- Central frame of a toy quadcopter; 20,000 a year, from moulds without slides.
- Datum: craft centre, z = 0 at the arms' axes, nose toward -y.
- Four arms on the diagonals: 8 mm tubes that start 20 mm out. Each is bonded into a cap under it, flat at z = 0, ending 50 mm out, with screw holes 28 mm out and 7.6 mm to each side. Its 7 x 6.8 mm plug must pass upward.
- Flight board: four soft mounts at z = 20, on the x and y axes, 21 mm out.
- Battery tray: lugs at z = -6, holes at (±23.5, ±40). The pack slides in with its top at z = -6; its 10 mm strap must stay clear of it.
- Power plug: 8.2 x 15.8 mm body at (31.5, 0), flange screws at y = ±11.
- Hull: pegs of 3 mm at y = -75 and 71, each between screws 8 mm apart.
- Hard landing: 30 N up on one arm, 199 mm out.

The landing decides the structure. Each cap pivots on its outer end, so its two screws pull with 30 x 149 / 22, about 200 N, and the hub has to carry that bending across to the other arms.

Glass-filled nylon is stiff and holds thread-forming screws. A plate of 1.6 mm alone would flex, so two ribs, 9 mm to each side of every arm's line, run through to the opposite arm. They reach z = 14 in the middle and fall to 4.5 at the ends.

Half-round ridges cover the tubes from above. A window of 8.4 x 12 mm inside each tube's end passes the plug. The board's posts are cored from below to keep their walls even.

A small stirrup under the centre holds the strap up. Its lowest face is at z = -5.2, 0.8 mm above the sliding pack. A window above it lets the mould form it without a slide.

The model, in build123d:

```python
"""Hub. The centre cross, with a flat seat for each arm's cap, the posts of the flight board and an ear for each anchor"""

import math
from build123d import *

ARM_ANGLES = (-45, -135, 135, 45)
DRAFT = 1.5
WALL = 1.4
ROOT_R = 0.6
ANCHOR_Y = (-75, 71)
ANCHOR_PITCH = 8
ANCHOR_PEG = (3, 2.4)
PILOT = 1.6
CLEAR = 2.2
BOSS_D = 4.6
SCREW_L = 8
PILOT_SPARE = 0.6
TUBE_D = 8
TUBE_START = 20
BOND_PLAY = 0.1
HUB_T, HUB_REACH, HUB_HALF, HUB_SIDE = 1.6, 50, 10.4, 25
HUB_SCREW_R, HUB_SCREW_SIDE, HUB_SCREW_Z, HUB_BOSS_TOP = 28, 7.6, -3, 6.6
RIB_T, RIB_SIDE, RIB_TOP, RIB_KNEE, RIB_END, YOKE_TOP = 1.4, 9, 14, 26, 4.5, 7
EAR_PAST, EAR_RIB_FROM, EAR_RIB_TOP, EAR_WINDOW = 7.5, 21.5, 10, (14, 30)
RIDGE_T, RIDGE_START, WIRE_EYE, WIRE_WINDOW = 1.3, 18.5, 5.4, (8.4, 12)  # the arm's plug passes the window
KEEPER_HALF, KEEPER_Z, KEEPER_DRAFT = 5.5, -3.8, 3  # a stirrup under the hub holds the strap out of the pack's way
POST_R, POST_D, POST_TOP, POST_CORE = 21, 5.6, 20, 3
INLET_X = 31.5
INLET_SCREW_Y = 11
INLET_FLANGE = (8.4, 28, 2)
XT60 = (8.2, 15.8)
INLET_BOSS_Z = -5
TRAY_TOP = -6
TRAY_SCREWS = [(sx * 23.5, sy * 40) for sx in (-1, 1) for sy in (-1, 1)]
POD_WALL = 1.2


def slope(degrees):
    return math.tan(math.radians(degrees))


def polar(radius, degrees, side=0.0):
    """The point at that radius and angle, moved sideways by side."""
    c, s = math.cos(math.radians(degrees)), math.sin(math.radians(degrees))
    return radius * c - side * s, radius * s + side * c


HUB_SCREWS = [polar(HUB_SCREW_R, a, side * HUB_SCREW_SIDE) for a in ARM_ANGLES for side in (-1, 1)]
ANCHORS = [(0, y) for y in ANCHOR_Y]
HULL_SCREWS = [(0, y + side * ANCHOR_PITCH / 2) for y in ANCHOR_Y for side in (-1, 1)]
INLET_SCREWS = [(INLET_X, side * INLET_SCREW_Y) for side in (-1, 1)]
POSTS = [polar(POST_R, a + 45) for a in ARM_ANGLES]


def posts(spots, d, z0, z1, draft=0.0):
    """Bosses, pegs or holes of diameter d at z0, which narrow toward z1 by the draft."""
    high, planes = abs(z1 - z0), [Plane((x, y, z0), z_dir=(0, 0, z1 - z0)) for x, y in spots]
    return [Solid.make_cone(d / 2, d / 2 - high * slope(draft), high, p) if draft else Solid.make_cylinder(d / 2, high, p) for p in planes]


def bosses(spots, d, z0, z1, draft=1.0):
    """Posts that stand on a plate at z0, with a fillet at the root."""
    high = abs(z1 - z0)
    with BuildPart() as boss:
        with BuildSketch(Plane.XZ) as half:
            Polygon((0, -0.2), (d / 2 + 1, -0.2), (d / 2 + 1, 0), (d / 2, 0), (d / 2 - high * slope(draft), high), (0, high), align=None)
            fillet(half.vertices().sort_by_distance((d / 2, 0, 0))[0], ROOT_R)
        revolve(axis=Axis.Z)
    return [Location((x, y, z0), (180 * (z1 < z0), 0, 0)) * boss.part for x, y in spots]


def block(x0, x1, half, z0, z1, draft=DRAFT):
    """A box from x0 to x1 and half to each side at z0, which narrows toward z1 by the draft."""
    way, high, long = math.copysign(1, z1 - z0), abs(z1 - z0), x1 - x0
    lean = high * slope(draft)
    return Solid.make_wedge(long, high, 2 * half, lean, lean, long - lean, 2 * half - lean, Plane((x0, way * half, z0), (1, 0, 0), (0, -way, 0)))


def rod(d, x0, x1):
    return Solid.make_cylinder(d / 2, x1 - x0, Plane.YZ.offset(x0))


def rib(corners, thick):
    """A drafted rib along x, from its corners in x and z."""
    xs, zs = zip(*corners)
    with BuildPart() as part:
        with BuildSketch(Plane.XZ):
            Polygon(*corners, align=None)
        extrude(amount=thick, both=True)
        add(block(min(xs), max(xs), thick / 2, min(zs), max(zs) + 1, 0.7), mode=Mode.INTERSECT)
    return part.part


def on_arms(solid):
    return [solid.rotate(Axis.Z, a) for a in ARM_ANGLES]


def ridge(way):
    """A half-round ridge over or under a tube."""
    return rod(TUBE_D + 2 * RIDGE_T, 0, HUB_REACH) & block(RIDGE_START, HUB_REACH - 0.2, TUBE_D, 0, way * TUBE_D, 2)


def tube_seat():
    """It ends in a smaller eye, which stops the tube and keeps the wires off its cut edge."""
    return rod(TUBE_D + BOND_PLAY, TUBE_START - 0.1, HUB_REACH + 2) + rod(WIRE_EYE, RIDGE_START - 1, TUBE_START)


def hub_ribs():
    """Two ribs run from each arm to the one opposite and carry its bending, which a yoke hands them; two more stiffen each ear, and one ties each post."""
    end = HUB_REACH - 0.4
    through = rib([(-end, HUB_T), (end, HUB_T), (end, RIB_END), (RIB_KNEE, RIB_TOP), (-RIB_KNEE, RIB_TOP), (-end, RIB_END)], RIB_T)
    yoke = rib([(-RIB_SIDE, HUB_T), (RIB_SIDE, HUB_T), (RIB_SIDE, RIB_END), (TUBE_D / 2, YOKE_TOP), (-TUBE_D / 2, YOKE_TOP), (-RIB_SIDE, RIB_END)], RIB_T)
    ribs = on_arms(Pos(0, RIB_SIDE, 0) * through) + on_arms(Pos(end - RIB_T, 0, 0) * Rot(0, 0, 90) * yoke)
    for y in ANCHOR_Y:
        tip = abs(y) + ANCHOR_PITCH / 2
        ear = rib([(EAR_RIB_FROM, HUB_T), (tip, HUB_T), (tip, RIB_END), (EAR_RIB_FROM, EAR_RIB_TOP)], POD_WALL)
        ribs += [(Pos(0, side * RIB_SIDE, 0) * ear).rotate(Axis.Z, math.copysign(90, y)) for side in (-1, 1)]
    crossing = RIB_SIDE * math.sqrt(2)
    return ribs + on_arms(rib([(crossing, HUB_T), (POST_R - 2, HUB_T), (POST_R - 2, EAR_RIB_TOP), (crossing, EAR_RIB_TOP)], POD_WALL).rotate(Axis.Z, 45))


def keeper_window():
    return block(-KEEPER_HALF, KEEPER_HALF, KEEPER_HALF, HUB_T, KEEPER_Z, KEEPER_DRAFT)


def hub_pilots():
    return posts(HUB_SCREWS, PILOT, 0, HUB_SCREW_Z + SCREW_L + PILOT_SPARE)


def post_cores():
    return posts(POSTS, POST_CORE, 0, POST_TOP - SCREW_L + 2, DRAFT)


with BuildPart() as hub:
    with BuildSketch():
        Rectangle(2 * HUB_SIDE, 2 * HUB_SIDE)
        for angle in ARM_ANGLES[:2]:
            RectangleRounded(2 * HUB_REACH, 2 * HUB_HALF, 1, rotation=angle)
        with Locations((0, sum(ANCHOR_Y) / 2)):
            RectangleRounded(2 * HUB_HALF, ANCHOR_Y[1] - ANCHOR_Y[0] + 2 * EAR_PAST, 2)
        with Locations((INLET_X - 1, 0)):
            RectangleRounded(INLET_FLANGE[0] + 8, INLET_FLANGE[1] + 8, 3)
        with Locations(*TRAY_SCREWS):
            Circle(BOSS_D - 0.4)
        with Locations(*HUB_SCREWS):
            Circle(BOSS_D - 1.2)
    extrude(amount=HUB_T)
    add(hub_ribs())
    add(on_arms(ridge(1)))
    add(bosses(HUB_SCREWS, BOSS_D, HUB_T, HUB_BOSS_TOP) + bosses(POSTS, POST_D, HUB_T, POST_TOP, DRAFT))
    add(bosses(TRAY_SCREWS, BOSS_D + 0.4, 0, TRAY_TOP) + bosses(INLET_SCREWS, BOSS_D, 0, INLET_BOSS_Z))
    add(block(0.3 - KEEPER_HALF, KEEPER_HALF - 0.3, KEEPER_HALF + WALL, 0, KEEPER_Z - WALL, KEEPER_DRAFT))
    add([keeper_window(), *on_arms(tube_seat())], mode=Mode.SUBTRACT)
    with BuildSketch():
        with Locations((INLET_X, 0)):
            RectangleRounded(XT60[0] + 0.4, XT60[1] + 0.4, 0.5)
        with PolarLocations(RIDGE_START - WIRE_WINDOW[0] / 2 - 0.1, len(ARM_ANGLES), ARM_ANGLES[0]):
            RectangleRounded(*WIRE_WINDOW, 1)
        with GridLocations(0, 2 * (HUB_SIDE + 2) + EAR_WINDOW[1], 1, 2):
            RectangleRounded(*EAR_WINDOW, 3)
        with Locations(*HULL_SCREWS):
            Circle(CLEAR / 2)
        with Locations(*ANCHORS):
            Circle((ANCHOR_PEG[0] + 0.3) / 2)
    extrude(amount=HUB_T, both=True, mode=Mode.SUBTRACT)
    add(hub_pilots() + post_cores(), mode=Mode.SUBTRACT)
    add(posts(POSTS, PILOT, POST_TOP, POST_TOP - SCREW_L), mode=Mode.SUBTRACT)
    add(posts(TRAY_SCREWS, PILOT, TRAY_TOP, HUB_T) + posts(INLET_SCREWS, PILOT, INLET_BOSS_Z, HUB_T), mode=Mode.SUBTRACT)

result = hub.part
```
